- The part a child pushes to switch a toy on. It moves the lever of a slide switch inside the body.
- Datum: middle of the lever's travel, on the switch's front face; outward is plus.
- Lever: 2 × 2 mm, ends at +5.1 mm, moves 1.5 mm each way along the body. The switch itself can shift about 0.36 mm each way in its cradle.
- Body wall: inner face at about +3.2 mm, outer face at about +4.9 mm. It has a slot 9.6 mm long and 4.4 mm high, centred on the datum.
- The slot must stay covered in both positions, so that nothing can be poked in.
- The part must not fall out; it can be laid in before the body closes.
- Finger force about 2 N, up to 20 N in rough play.
- 150,000 a year.

Since the body closes over it, the slider can be trapped between switch and wall and needs no fastening.

A plate behind the wall does the covering. The slot is 9.6 mm long and the slider can move 1.8 mm each way before its finger piece meets the slot's end, so anything over 13.2 mm covers it; I take 14 mm, which leaves 0.4 mm at each end. In height, 6.2 mm overlaps the 4.4 mm slot by 0.9 mm on both edges. The plate is 1.2 mm thick and fits the 3.2 mm gap loosely.

The finger piece is a 6 × 4 mm block. With 3 mm of travel and 0.1 mm of play on the lever it sweeps 9.1 mm, which leaves 0.25 mm at each end of the slot. The switch can shift 0.36 mm in its cradle, so a hard push along the body should end on the slot's end. The lever is then about 0.1 mm short of its own stop, well past the middle, where the switch changes over, and the plate still overlaps the slot by 0.4 mm. But the parts can scatter by more than 0.1 mm, so in some toys the lever will take the 20 N. It takes a push inward in all of them, since the hole's floor rests on its end while the plate is still 0.9 mm off the switch. The switch must therefore be one whose lever is rated for 20 N, both along its travel and inward. The finger piece stands about 2 mm proud of the body.

A square hole, 4.2 mm deep, takes the lever. It is 2.1 mm wide at its floor, with 0.5° of draft, which makes it about 2.2 mm at its mouth. Hole and lever can each stray by about 0.05 mm, so a straight hole 2 mm wide, the same as the lever, could come out 0.1 mm too tight, and many sliders would jam or not go on. ABS is stiff enough, matches the shell, and moulds in a simple two-part tool with its parting under the plate.

The part in CadQuery (millimetres):

```python
"""Switch slider. X runs along the body; Z points outward from the plate's back, which lies 0.9 mm outside the switch's front face."""

from math import radians, tan
import cadquery as cq

DRAFT = 1.0

slider = cq.Workplane("XY").box(14, 6.2, 1.2, centered=(True, True, False))
knob = (
    cq.Workplane("XY", origin=(0, 0, 1.2))
    .placeSketch(cq.Sketch().rect(6, 4).vertices().fillet(0.6))
    .extrude(5, taper=DRAFT)
)
slider = slider.union(knob)

# the lever's hole, which widens from its floor to its mouth
mouth = 2.1 + 2 * 4.2 * tan(radians(0.5))
slider = slider.cut(cq.Workplane("XY").rect(mouth, mouth).extrude(4.2, taper=0.5))

result = slider
```
